Design the front wall of a drone's battery cage. It stops two packs that slide in from behind. x is measured from the middle, z from the packs' underside.

- Packs: 44 wide, 50 high, 0.82 kg each, centred at x = ±49. A 10 mm foam pad, 46 × 50, is stuck to the wall in front of each. If the foam fails, the pack still mustn't pass.
- Floors: 2 mm thick under the packs, with 12 mm tabs at x = ±37 and ±61.
- Top plate: a 30 × 2 mm tab at z = 52 to 54.
- Upright centre plate: 2 mm thick, tab from z = 27 to 43.
- M2.5 screws at (±12, 46) and (±49, −4.5) draw the cage together.
- Two rails pass overhead, their undersides at z = 58.
- A hard landing doubles all weights. 100 a year.

Everything this wall meets is a tab, a screw or a pack's end, so it can be one flat plate. I rout it from 2 mm phenolic laminate.

In front of each pack is a window of 40 × 46 mm. It takes out about 5 g and leaves a 2 mm lip on all four sides, which stops the pack if the foam gives way. The foam overlaps the same rim, which gives it somewhere to stick.

The tab slots are 2.1 mm wide for glue and 2.4 mm longer than their tabs, so that their round ends lie beyond the tab's corners. The screw holes are 2.7 mm.

The plate is 150 mm wide, which leaves 6 mm of material outside each window. Its top lies at z = 57.5, half a millimetre under the rails, and leaves about 3.5 mm above the top plate's slot. Between the packs the lower edge rises in an arch.

The part in OpenSCAD (millimetres):

```openscad
// Front battery frame. Heights count from the ground, so y is the brief's z plus 304.

$fn = 96;

TIE_CLEAR = 2.7;
BOND = 0.1;  // room for glue in the width of a tab's slot
PLATE_T = 2;
RAIL_X = 30;
RAIL_Z = 368;
RAIL_D = 12;
RAIL_CLAMP_DROP = 10;
SLUNG_Z = RAIL_Z - RAIL_CLAMP_DROP - PLATE_T;  // underside of the top plate
PACK = [44, 155, 50];
PACK_X = 49;
PACK_Z = 304;
FRAME_HALF = 75;
FRAME_BOTTOM = 296;
FRAME_ARCH = 319;
STOP_LIP = 2;
DECK_TAB = 30;
FLOOR_TAB = 12;
FLOOR_TAB_X = 12;
KEEL_Z = 322;
KEEL_TAB = 16;
TIE_D = 5;
TOP_TIE = [12, 350];

FLOOR_UNDER = PACK_Z - PLATE_T;
KEEL_MIDDLE = (KEEL_Z + SLUNG_Z) / 2;
FLOOR_TABS = [for (s = [-1, 1], n = [-1, 1]) [s * PACK_X + n * FLOOR_TAB_X, PACK_Z - PLATE_T / 2]];
TIES = [for (p = [TOP_TIE, [PACK_X, FLOOR_UNDER - TIE_D / 2]], s = [-1, 1]) [s * p[0], p[1]]];
TAB_SLOT_PLAY = PLATE_T + 0.4;  // a slot's round ends lie beyond the tab

top = RAIL_Z - RAIL_D / 2 - 0.5;
inner = PACK_X - PACK[0] / 2 - 4;

// x, y and corner radius
half = [
    [inner, FRAME_ARCH, 14],
    [inner, FRAME_BOTTOM, 2],
    [FRAME_HALF, FRAME_BOTTOM, 3],
    [FRAME_HALF, top - 3.5, 4],
    [RAIL_X + 16, top, 4]
];

function xy(c) = [c[0], c[1]];
function unit(v) = v / norm(v);

// Points of the arc that rounds corner p between its neighbours a and b.
function corner_arc(a, p, b, r) =
    let (
        u = unit(a - p),
        v = unit(b - p),
        h = acos(u * v) / 2,
        centre = p + unit(u + v) * r / sin(h),
        start = p + u * r / tan(h) - centre,
        a0 = atan2(start[1], start[0]),
        turn = u[1] * v[0] - u[0] * v[1] > 0 ? 1 : -1,
        sweep = turn * (180 - 2 * h),
        steps = ceil($fn * abs(sweep) / 360)
    )
    [for (i = [0 : steps]) centre + r * [cos(a0 + sweep * i / steps), sin(a0 + sweep * i / steps)]];

// A polygon with rounded corners; the third number is a corner's radius.
module outline(corners) {
    n = len(corners);
    polygon([
        for (i = [0 : n - 1])
            each corner_arc(xy(corners[(i + n - 1) % n]), xy(corners[i]),
                            xy(corners[(i + 1) % n]), corners[i][2])
    ]);
}

module slot(length, width) {
    hull()
        for (s = [-1, 1])
            translate([s * (length - width) / 2, 0])
                circle(d = width);
}

module rounded_rectangle(width, height, r) {
    offset(r = r)
        square([width - 2 * r, height - 2 * r], center = true);
}

// Drawn upright, from its half at +x: y is the height above the ground.
module frame_outline(half) {
    difference() {
        outline(concat(half, [for (i = [len(half) - 1 : -1 : 0]) [-half[i][0], half[i][1], half[i][2]]]));
        translate([0, SLUNG_Z + PLATE_T / 2])
            slot(DECK_TAB + TAB_SLOT_PLAY, PLATE_T + BOND);
        translate([0, KEEL_MIDDLE])
            rotate(90)
                slot(KEEL_TAB + TAB_SLOT_PLAY, PLATE_T + BOND);
        for (p = TIES)
            translate(p)
                circle(d = TIE_CLEAR);
    }
}

module frame() {
    linear_extrude(PLATE_T, center = true)
        difference() {
            frame_outline(half);
            for (s = [-1, 1])
                translate([s * PACK_X, PACK_Z + PACK[2] / 2])
                    rounded_rectangle(PACK[0] - 2 * STOP_LIP, PACK[2] - 2 * STOP_LIP, 2);
            for (p = FLOOR_TABS)
                translate(p)
                    slot(FLOOR_TAB + TAB_SLOT_PLAY, PLATE_T + BOND);
        }
}

frame();
```
